The forearm of a welding robot rolls about its own length through a reducer with a hollow input shaft. This part brings the belt's drive to that shaft. Distances are measured backward from the shaft's end.
- Shaft end: 76 mm outside, 57 mm bore, with six M4 threads, 10 mm deep, on a 67 mm circle.
- Belt: HTD 5M, 9 wide, 420 long. Its middle runs at 31.5 mm. The motor's pulley has 32 teeth, with flanges, and its axis is 98 mm away.
- Reduction wanted: 1.75 to 1.
- A fixed tube, 55 mm outside, passes through the middle and must not be touched.
- A fixed cover closes the space at 50 mm.
- Up to 3,300 rpm with frequent reversals; belt pull 50 N rated, about 150 N at peak.
- Make 400 a year.

Ratio and belt give 32 × 1.75 = 56 teeth, or 88 mm over the teeth. The wheel reverses often at up to 3,300 rpm, and the belt pulls only 150 N, so low inertia matters more than strength. It is 6061, turned from thick tube and grooved. Plain 3 mm slots with sharp mouths would wear the belt at every reversal, so the grooves' mouths are rounded to 0.4 mm. A standard HTD 5M cutter for 56 teeth cuts them, and its form governs the flanks.

The belt runs well behind the shaft's end, so the pulley is a long sleeve. The toothed rim is 11 mm wide at the rear, and a plain 82 mm body bridges the rest to the shaft, 37 mm in all. A lip 3 mm deep fits over the 76 mm shaft and centres the pulley, which leaves the screws only to clamp.

Six 4.5 mm holes run the full length, and M4 × 45 screws reach 8 mm into the shaft. Their heads end at 41 mm, clear of the cover.

The bore is 57 mm, like the shaft's, and leaves 1 mm round the tube. Flanges are left off, since the motor's pulley already guides the belt.

The model, in CadQuery:

```python
"""Belt pulley for the reducer's hollow input shaft. z = 0 is the toothed rear face, and z points forward to the shaft, whose end lies at z = 37."""

import math
import cadquery as cq

LEAD = 0.5  # lead-in chamfer

BELT_PITCH = 5
PITCH_LINE = 0.57
GROOVE_WIDTH, GROOVE_DEPTH, PULLEY_WIDTH = 3, 2.1, 11
GROOVE_MOUTH = 0.4  # radius at the grooves' mouths; a standard HTD 5M cutter for 56 teeth gives the exact form
PULLEY_START = 17  # from a motor's flange to its pulley's teeth
J4_TEETH = (32, 56)
J4_REAR_X = 186
MOTOR_PLATE_T = 4
J4_INPUT_X = 236
J4_PULLEY_X = J4_REAR_X - MOTOR_PLATE_T + PULLEY_START
SCREW_COUNT, SCREW_CIRCLE, SCREW_CLEARANCE = 6, 67, 4.5


def pulley_radius(teeth):
    return round(teeth * BELT_PITCH / math.pi / 2 - PITCH_LINE, 2)


def grooves(teeth):
    """Round-bottomed grooves for an HTD 5M belt."""
    return (
        cq.Workplane("XY")
        .polarArray(pulley_radius(teeth) - GROOVE_DEPTH + 3, 0, 360, teeth)
        .slot2D(6, GROOVE_WIDTH)
        .extrude(PULLEY_WIDTH)
    )


J4_INPUT = (76, 57)  # outside and bore of the wave generator's shaft
J4_PULLEY_LENGTH = J4_INPUT_X - J4_PULLEY_X

teeth = J4_TEETH[1]
radius = pulley_radius(teeth)
profile = [
    (J4_INPUT[1] / 2, LEAD),
    (J4_INPUT[1] / 2 + LEAD, 0),
    (radius, 0),
    (radius, PULLEY_WIDTH),
    (41, PULLEY_WIDTH),
    (41, J4_PULLEY_LENGTH + 3),
    (J4_INPUT[0] / 2 + LEAD, J4_PULLEY_LENGTH + 3),
    (J4_INPUT[0] / 2, J4_PULLEY_LENGTH + 2.5),
    (J4_INPUT[0] / 2, J4_PULLEY_LENGTH),
    (J4_INPUT[1] / 2, J4_PULLEY_LENGTH),
]

screw_holes = (
    cq.Workplane("XY")
    .polarArray(SCREW_CIRCLE / 2, 0, 360, SCREW_COUNT)
    .circle(SCREW_CLEARANCE / 2)
    .extrude(J4_PULLEY_LENGTH + 0.5)
)

result = (
    cq.Workplane("XZ")
    .polyline(profile)
    .close()
    .revolve(360, (0, 0, 0), (0, 1, 0))
    .cut(grooves(teeth))
    .edges("|Z")
    .filter(lambda e: math.hypot(e.Center().x, e.Center().y) > radius - 0.1)
    .fillet(GROOVE_MOUTH)
    .cut(screw_holes)
)
```
